Six solar sockets in the bottom wall of an inverter each need one of these inside the case, 600,000 a year, to hold the socket against a 90 N pull on its plug, keep its gasket squeezed, and stop the live contact from being pushed in when someone plugs in. From the wall's inner face, the socket's M12 × 1.5 thread reaches 6.8 mm and a plain tail, 9.6 mm across, goes on to 12.8 mm; there it ends flush with the contact's 7 mm collar, from which a wire barrel 4.6 mm thick runs on. A circuit board passes 14 mm from the axis, and a current sensor stands 27 mm from the wall.

A plain nut would hold the socket but leave the contact's collar to its press fit alone. I close the nut's far end instead, so one part does both jobs. It is moulded in glass-filled PA6, which insulates and is stiff enough for a thread, on a core that unscrews.

The end wall starts 13 mm from the case wall. That leaves 0.2 mm behind the collar, so the nut tightens on the gasket before it can press on the contact. A 4.9 mm hole lets the wire barrel through. The collar then bears on a ring between 4.9 and 7 mm, about 20 mm²; even 90 N of push would be only about 4.5 MPa.

The thread runs 8.3 mm deep, more than the socket's 6.8, so it can't bottom. Round it is a hexagon of 17 mm across flats for a spanner. Beyond that the nut slims to 14.5 mm, which keeps its wall there at about 2.2 mm.

The part in CadQuery (millimetres):

```python
"""Socket nut. A cap nut: its end stands behind the contact's collar, and takes the push of a plug."""

from math import cos, radians, tan
import cadquery as cq

DRAFT, PIN_DRAFT = 0.5, 0.6  # of mouldings: walls, and cores and round faces
ROOT_R = 0.6  # inside corners of mouldings
GASKET_GAP = 1.2
TUB_T = 2
PV_THREAD = 12
PV_THREAD_L = 10
PV_TAIL_D = 9.6
PV_TAIL_L = 16
BARREL_D = 4.6
LOCK_T, LOCK_PLAY, CAP_NUT_FLATS, CAP_NUT_D = 2, 0.2, 17, 14.5  # LOCK_T is the end wall behind the contact's collar, LOCK_PLAY the gap between them
HOLE_PLAY = 0.3
NECK_PITCH = 1.5


def lean(height, angle=DRAFT):
    """How far a drafted wall leans over its height."""
    return height * tan(radians(angle))


def cored_hole(diameter, depth):
    """A drafted core, standing on the XY plane. The diameter is that of its far end."""
    return cq.Workplane("XY").circle(diameter / 2 + lean(depth, PIN_DRAFT)).extrude(depth, taper=PIN_DRAFT)


def ring_at(z):
    """Selects the full circles about the Z axis at this height."""
    return cq.selectors.BoxSelector((-0.01, -0.01, z - 0.01), (0.01, 0.01, z + 0.01))


CAP_NUT_THREAD_L, CAP_NUT_ROOM = (length - GASKET_GAP - TUB_T for length in (PV_THREAD_L + NECK_PITCH, PV_TAIL_L + LOCK_PLAY))

hexagon = cq.Sketch().regularPolygon(CAP_NUT_FLATS / 2 / cos(radians(30)), 6, angle=30).vertices().fillet(1)
collar = cq.Workplane("XY").circle(CAP_NUT_D / 2).extrude(CAP_NUT_ROOM + LOCK_T, taper=PIN_DRAFT)

nut = (
    cq.Workplane("XY")
    .placeSketch(hexagon)
    .extrude(CAP_NUT_THREAD_L + LOCK_T, taper=DRAFT)
    .union(collar)
    .edges(ring_at(CAP_NUT_THREAD_L + LOCK_T))
    .fillet(ROOT_R)
    .cut(cored_hole(PV_TAIL_D + HOLE_PLAY, CAP_NUT_ROOM))
    .edges(ring_at(CAP_NUT_ROOM))
    .fillet(ROOT_R / 2)
    .cut(cq.Workplane("XY").circle(PV_THREAD / 2).extrude(CAP_NUT_THREAD_L))
    .cut(cq.Workplane("XY").circle((BARREL_D + HOLE_PLAY) / 2).extrude(CAP_NUT_ROOM + LOCK_T))
)

result = nut
```
